- A small gear on an upright shaft; it drives the wheel axle of a light floor robot through a crown gear.
- Datum: upper face of the shaft's head; heights are above it.
- Shaft: steel, head 5 mm across, then a knurled seat 3.5 mm across and 4.5 mm long, then 3 mm. The gear goes on from the thin end.
- Crown gear: 20 teeth, module 0.6, 20° pressure angle, on a level axis. Its teeth cover heights 0.5 to 1.8. Their roots lie 4.53 mm from the shaft's axis and their tips 3.3 mm.
- Ratio wanted: 12 to 20.
- A fixed face lies at height 5.4.
- Torque: about 20 mN·m when the wheels slip, at about 194 rpm; 90 mN·m for half a second if hair jams the wheels.
- Some hair and dust; grease only at assembly.
- Yearly need: 100,000.

Twelve teeth of module 0.6 give a pitch diameter of 7.2 mm. Without profile shift so small a gear would be undercut, so the teeth are shifted by 0.3. The tips then reach 4.38 mm from the axis, 0.15 mm short of the crown's roots, and 1.3 mm of wall remains between bore and tooth root.

At 20 mN·m a tooth carries 20/3.6 = 5.6 N. Over the 1.3 mm that mesh, with a form factor of 0.3, that is about 24 MPa, which acetal would bear. A jam makes it 90/3.6 = 25 N and 107 MPa, 1.6 times the 65 MPa or so at which acetal yields, so an acetal tooth might break. The gear is therefore of drawn brass, which yields only above 200 MPa, 1.9 times the stress in a jam; the jam is still to be tested. Against the acetal crown gear, brass too runs with little grease. The crown's teeth are thicker at the root, but the same 25 N brings them close to yield, so its designer is asked for teeth that bear 25 N for half a second.

The teeth are 4 mm high, and a 5.8 mm collar takes the length to 5 mm, so the bore covers the whole knurled seat and 0.4 mm stays free below the fixed face. The bore is 3.48 mm, a press of 0.02 mm on the seat, whose steel knurl bites into the brass. Injection moulding would form acetal teeth without cutting; the brass ones are hobbed from bar.

The model, in CadQuery:

```python
"""Turret pinion, hobbed from drawn brass."""

from math import acos, cos, degrees, pi, radians, sin, tan
import cadquery as cq


def ahead(start, length, angle):
    """The place that lies so far from start, at that angle from +x."""
    return start[0] + length * cos(radians(angle)), start[1] + length * sin(radians(angle))


ORIGIN = (0, 0)
SEAT_D = 3.5
PRESS = 0.02
CROWN_MODULE = 0.6
PINION_TEETH = 12
PRESSURE = 20
SHIFT = 0.3
THINNING = 0.06
TURRET_PINION_H = 4


def involute(angle):
    return tan(angle) - angle


def half_tooth(module, teeth, shift, r):
    """Half the angle that an involute tooth spans at the radius r, in radians."""
    alpha = radians(PRESSURE)
    base = module * teeth / 2 * cos(alpha)
    return (pi / 2 + 2 * shift * tan(alpha)) / teeth + involute(alpha) - involute(acos(min(base / r, 1)))


def toothed(module, teeth, shift=0):
    """The outline of a spur gear, with round roots and a tooth on +x."""
    pitch = module * teeth / 2
    root, tip = pitch - (1.25 - shift) * module, pitch + (1 + shift) * module
    foot = root + 0.22 * module
    low = pitch * cos(radians(PRESSURE))
    flank = [(r, degrees(half_tooth(module, teeth, shift, r) - THINNING / 2 / pitch)) for r in (low, (low + tip) / 2, tip)]
    step = 360 / teeth
    outline = cq.Workplane("XY").moveTo(*ahead(ORIGIN, foot, -flank[0][1]))
    for k in range(teeth):
        a = k * step
        rise, fall = ([ahead(ORIGIN, r, a + side * half) for r, half in flank] for side in (-1, 1))
        outline = (
            outline.lineTo(*rise[0])
            .threePointArc(rise[1], rise[2])
            .lineTo(*fall[2])
            .threePointArc(fall[1], fall[0])
            .lineTo(*ahead(ORIGIN, foot, a + flank[0][1]))
            .threePointArc(ahead(ORIGIN, root, a + step / 2), ahead(ORIGIN, foot, a + step - flank[0][1]))
        )
    return outline.close()


result = (
    toothed(CROWN_MODULE, PINION_TEETH, SHIFT)
    .extrude(TURRET_PINION_H)
    .faces(">Z")
    .workplane(origin=(0, 0, TURRET_PINION_H))
    .circle((SEAT_D + 2.3) / 2)
    .extrude(1)
    .faces(">Z")
    .workplane(origin=(0, 0, TURRET_PINION_H + 1))
    .hole(SEAT_D - PRESS)
    .faces("<Z")
    .edges(cq.selectors.NearestToPointSelector((0, 0, 0)))
    .chamfer(0.3)
)
```
